When a micrometer's knob is turned forward, this wheel must let it click round at about 5 N mm; turned backward, it must drive the spindle with up to 0.1 N m. It slides on a 4.42 mm shaft with two flats 3.42 mm apart, pushed by a spring of 6 mm outside diameter that gives 3.2 N at rest and 1.28 N more per millimetre. Measured from the shaft's collar, on which the spring stands, the spring ends at 4.5 mm and the wheel meshes at 7 mm with a second toothed wheel, 7.8 mm across, which will copy its tooth form; it turns inside a bore of at least 8.1 mm; 20,000 a year, lightly oiled.

Face teeth let one small part both slip and drive. Sintered steel is pressed to shape, teeth included, and hardened to 50 HRC against the clicking. Machining twelve radial teeth on 20,000 wheels would cost far more.

The wheel is 7.8 mm across. Its bore, 4.5 mm with flats 3.5 mm apart, leaves 0.08 mm to slide on the shaft and a wall of at least 1.65 mm for pressing.

The twelve teeth are 0.6 mm high at the rim, and all their flanks point at the centre, so in mesh they lie face to face; once the knob slips, they touch only at the rim. The long ramps rise at 17°. With friction 0.12, slip would start at 3.2 N x 3.9 mm x tan 24° = 5.6 N mm, but the shaft's flats, which bear the torque at points 2.8 mm apart, rub too and raise it to 6.5 N mm. As the spring closes by 0.6 mm, it reaches about 8 N mm, too much for the 5 N mm asked. The spring must be made 1.2 mm shorter when free, to give 1.7 N at rest; the click then comes at about 5 N mm. This rests on the friction, so the click torque needs testing. The steep flanks lean only 13.5° from the axis. They leave the punch without an undercut, and friction on the shaft's flats helps them to hold when driving backward. At 0.1 N m they push the wheel back with 32 N x tan 6.7° = 3.8 N, more than the spring gives, but the flats hold it with 2 x 36 N x 0.12 = 8.6 N.

CAD program (CadQuery, mm):

```python
"""Sliding wheel.

z runs along the shaft, away from its collar; z = 0 is at mid-height of the teeth, 7 mm from the collar.
WHEEL_X and TEETH_X are stations on a scale that has the collar at 172.5.
"""

from math import radians, tan
import cadquery as cq

SHAFT_D = 4.5
SHAFT_AF = 3.5
WHEEL_X = 177
TEETH_X = 179.5
WHEEL_D = 7.8
TEETH, TOOTH_H, STEEP = 12, 0.6, 2


def flatted(d, across, height):
    return cq.Workplane("XY").circle(d / 2).extrude(height).intersect(
        cq.Workplane("XY").rect(across, 2 * d).extrude(height)
    )


def tooth_gap():
    """One gap of a face ratchet whose flanks all point at the origin: a long ramp, then a steep flank."""
    reach, half = WHEEL_D, 180 / TEETH
    edge, root = reach * tan(radians(half)), reach * tan(radians(half - STEEP))
    section = [(-edge, TOOTH_H), (root, -TOOTH_H), (edge, TOOTH_H), (edge, 3), (-edge, 3)]
    tip = 0.1  # the gap stops short of the origin, inside the bore
    return (
        cq.Workplane("YZ", origin=(reach, 0, 0))
        .polyline(section).close()
        .workplane(offset=-(1 - tip) * reach)
        .polyline([(y * tip, z * tip) for y, z in section]).close()
        .loft(ruled=True)
    )


length = TEETH_X - WHEEL_X
bore = flatted(SHAFT_D, SHAFT_AF, length + TOOTH_H).translate((0, 0, -length))

wheel = (
    cq.Workplane("XY", origin=(0, 0, -length))
    .circle(WHEEL_D / 2)
    .extrude(length + TOOTH_H)
    .cut(bore)
)
gap = tooth_gap()
for i in range(TEETH):
    wheel = wheel.cut(gap.rotate((0, 0, 0), (0, 0, 1), (180 + 360 * i) / TEETH))

result = wheel
```
